A servo motor sticks out of the side of a welding robot's shoulder, in the way of spatter and dropped tools from the front and from above. It needs a shield.

All sizes are from the motor's axis, at the shoulder's machined face.

- The motor is octagonal, 128 across its flats, and reaches 113 out. A round encoder cap of 94 goes on to 140.
- Its plugs point down, and the cables must stay reachable.
- It sits in a round pocket of 192. The rim round that, out to 224, has two M5 threads: one 103 ahead of the axis, one 103 above.
- A bracket's plate stands 75 behind the axis, and a wire reel of 300 turns 130 out from the face, its middle 182 behind the axis and 169 above it.
- The shoulder swings at up to 210 degrees a second.
- The motor sheds its heat to the air. Sixty a year.

Only two sides are threatened, so the shield is an angle: one wall ahead of the motor and one above it. Below and behind it stays open for plugs and air.

It is 2 mm DC01, laser-cut, with a rolled corner and folded feet, and needs no tool of its own. Both walls stand 70 from the axis, 6 clear of the motor. The corner can be rounded at 24 because an octagon leaves that space free.

The shield reaches 142 out, 2 past the encoder cap. Walls of 118 would stay 12 short of the reel, but leave 22 of the cap's 27 bare to spatter and dropped tools. The top wall ends 64 behind the axis, 11 before the bracket.

Farther out, that end would pass within 3 of the reel's edge. Past 118 the top wall therefore ends 48 behind the axis, which keeps it 15 clear of the reel's edge and still covers the cap.

The walls stand over the pocket, where nothing can be screwed down. Each therefore has a foot turned outward to 112, which bridges to the rim and takes one M5 screw.

CAD program (OpenSCAD, mm):

```openscad
// Motor guard. About the motor's axis, on the shoulder's face: x forward, y down, z out along the motor.

$fn = 96;

CLEAR_5 = 5.5;  // ISO 273 medium
SKIN = 2;
SKIN_R = 2;
MOTOR_GUARD_GAP = 70;
MOTOR_GUARD_L = 142;
MOTOR_GUARD_SCREW = 103;
MOTOR_GUARD_STEP = [48, 118];  // beside the wire reel: where the top wall ends behind the axis, and from how far out

gap = MOTOR_GUARD_GAP;
bend = 24;
half = 44;
flange_l = 38;
back = MOTOR_GUARD_STEP[0];
start = MOTOR_GUARD_STEP[1];
eps = 0.01;

// Section of a quarter bend about the origin, in the quadrant where x and y are negative.
module fold(thickness, radius) {
    outer = radius + thickness;
    intersection() {
        difference() {
            circle(outer);
            circle(radius);
        }
        translate([-outer, -outer]) square(outer);
    }
}

// The front and top walls, with the large bend between them.
module walls() {
    translate([0, 0, SKIN + SKIN_R])
        linear_extrude(MOTOR_GUARD_L - SKIN - SKIN_R) {
            translate([gap, bend - gap]) square([SKIN, 2 * gap - bend - 6]);
            translate([gap - bend, bend - gap]) rotate(90) fold(SKIN, bend);
            translate([6 - gap, -gap - SKIN]) square([2 * gap - bend - 6, SKIN]);
        }
}

// A screwed flange at the foot of the front wall.
module flange() {
    difference() {
        rotate([90, 0, 0])
            linear_extrude(2 * (half - 10), center = true) {
                translate([gap, SKIN + SKIN_R]) square([SKIN, 1]);  // runs into the wall
                translate([gap + SKIN + SKIN_R, SKIN + SKIN_R]) fold(SKIN, SKIN_R);
                translate([gap + SKIN + SKIN_R, 0]) square([flange_l, SKIN]);
            }
        translate([MOTOR_GUARD_SCREW, 0, -eps])
            cylinder(d = CLEAR_5, h = SKIN + 2 * eps);
    }
}

difference() {
    union() {
        walls();
        flange();
        rotate([0, 0, -90]) flange();
    }
    // clears the wire reel
    translate([-gap, -gap - SKIN - 1, start])
        cube([gap - back, SKIN + 2, MOTOR_GUARD_L + 1 - start]);
}
```
